- Job: joins a prosthetic hand to its wrist coupling and forms the inner, lower side of a ball race. 100 a year.
- Datum: wrist axis, z up from the coupling's lower face.
- Above: a collar, face at z 10.3, threaded M12 x 0.75; a 2 mm dowel at radius 7.6 stops it unscrewing.
- Around: a ring of 25.1 mm bore. A nut with an 18.7 mm hole slides above and must stop at z 6.
- Eighteen 3 mm balls at radius 12.6, z 5.4. Released, they sink to radius 11.95, z 5.58.
- Below: nine loose rollers, 1.5 x 3 mm, lying radially at radius 8.4, z 3.47, on a sprung plate whose top is at z 3.05.
- Middle: M8 x 0.75 socket from above, screw from below.
- Loads: 150 N pull, 4 N m bending, 3 N m through the rollers. Sweat and splashes.

Balls and rollers press on this part along points and lines, in sweat, so it needs a stainless steel that hardens: 420. It is turned in two chuckings. The lower end is induction hardened to 55 HRC, and the race's flank is then ground.

The flank has a radius of 1.56 mm against the ball's 1.5, a close fit that spreads the contact. It meets the ball 74 degrees below the inward direction, so it lifts almost straight along the pull. Above it a cove of the ball's own radius gives the released balls their room.

Flank and cove leave only a lip of the 25 mm journal, under the balls. Further in, at z 6, a shoulder 21 mm across stops the nut, and an 18.6 mm neck guides it. The M12 stud has a thread relief, so the neck's face seats fully on the collar. The thread comes tight at no set angle, so the dowel's hole is drilled here before hardening, and guides the drill into the collar once both are tight.

Nine slots, 1.55 mm wide, hold the rollers just past their centres, so they can't climb out. An M8 x 0.75 thread goes right through and serves both socket and screw.

The model, in build123d:

```python
"""Wrist body."""

import functools
import math
from build123d import *

LEAD_IN = 0.3
BOND = 0.02
COLLAR_BOTTOM = 10.3
JOURNAL_D = 25
NECK_D = 18.6
SHOULDER_Z = 6
STUD_D = 12
STUD_LENGTH = 7
STUD_RELIEF = (10.8, 1.2)
WRIST_DOWEL = (2, 6)
WRIST_DOWEL_R = 7.6
BALL_D = 3
BALL_R = 12.6
BALL_Z = 5.4
RACE_D, RACE_PLAY, RACE_CONTACTS, COVE = 3.12, 0.01, (-74, 45), (11.95, 5.58)  # the section of the race's flanks, where they touch the ball (this part's, then the nut's), and the centre of a sunk ball
ROLLERS, ROLLER_D, ROLLER_LENGTH, ROLLER_PLAY, DETENT_R, DETENT_FIRST = 9, 1.5, 3, 0.05, 8.4, 30
DETENT_LIFT = 0.33
DETENT_T = 1.2
DETENT_GAP = 0.25
DISC_FITTED = 1.05
DETENT_HEAD = (14, 0.8)
COAX_D = 8
DETENT_Z = DETENT_HEAD[1] + DISC_FITTED
BODY_BOTTOM = DETENT_Z + DETENT_T + DETENT_GAP
ROLLER_Z = DETENT_Z + DETENT_T - DETENT_LIFT + ROLLER_D / 2
BODY_TOP = COLLAR_BOTTOM + STUD_LENGTH


def polar(radius, angle):
    return radius * math.cos(math.radians(angle)), radius * math.sin(math.radians(angle))


def outline(corners):
    """A face through corners (u, v), or (u, v, r) where the corner is rounded."""
    points = [c[:2] for c in corners]
    if sum(a[0] * b[1] - b[0] * a[1] for a, b in zip(points, points[1:] + points[:1])) < 0:
        points.reverse()
    with BuildSketch() as sketch:
        Polygon(*points, align=None)
        for u, v, r in (c for c in corners if len(c) > 2):
            fillet(sketch.vertices().sort_by_distance((u, v, 0))[0], r)
    return sketch.sketch


def span(u0, u1, v0, v1, r=0):
    return outline([(u, v, r) if r else (u, v) for u, v in ((u0, v0), (u1, v0), (u1, v1), (u0, v1))])


def flank_centre(contact):
    """(r, z) of the centre of the race's flank that touches the ball in that direction, counted from inward toward +z."""
    out, up = polar((RACE_D - BALL_D) / 2 - RACE_PLAY, -contact)
    return BALL_R + out, BALL_Z + up


def body_section():
    journal, neck, relief, stud, thread_from = JOURNAL_D / 2, NECK_D / 2, STUD_RELIEF[0] / 2, STUD_D / 2, COLLAR_BOTTOM + STUD_RELIEF[1]
    return [(COAX_D / 2, BODY_BOTTOM), (journal - 0.2, BODY_BOTTOM), (journal, BODY_BOTTOM + 0.2), (journal, SHOULDER_Z), (neck, SHOULDER_Z), (neck, COLLAR_BOTTOM - LEAD_IN), (neck - LEAD_IN, COLLAR_BOTTOM),
            (relief, COLLAR_BOTTOM), (relief, thread_from), (stud, thread_from), (stud, BODY_TOP - 0.4), (stud - 0.4, BODY_TOP), (COAX_D / 2, BODY_TOP)]


ROLLER_PLACES = [Rot(0, 0, DETENT_FIRST + k * 360 / ROLLERS) * Pos(DETENT_R, 0, ROLLER_Z) for k in range(ROLLERS)]


def roller_slot():
    x, y = ROLLER_LENGTH / 2 + 0.5, (ROLLER_D + ROLLER_PLAY) / 2
    return span(-x, x, -y, y, 0.55)


@functools.cache
def make_wrist_body():
    with BuildPart() as body:
        with BuildSketch(Plane.XZ):
            add(outline(body_section()))
            for centre, d in ((flank_centre(RACE_CONTACTS[0]), RACE_D), (COVE, BALL_D)):
                with Locations(centre):
                    Circle(d / 2, mode=Mode.SUBTRACT)
        revolve(axis=Axis.Z)
        for place in ROLLER_PLACES:
            extrude(place * roller_slot(), ROLLER_D / 2, both=True, mode=Mode.SUBTRACT)
        with Locations((0, WRIST_DOWEL_R)):
            Hole((WRIST_DOWEL[0] + BOND) / 2)
    return body.part


result = make_wrist_body()
```
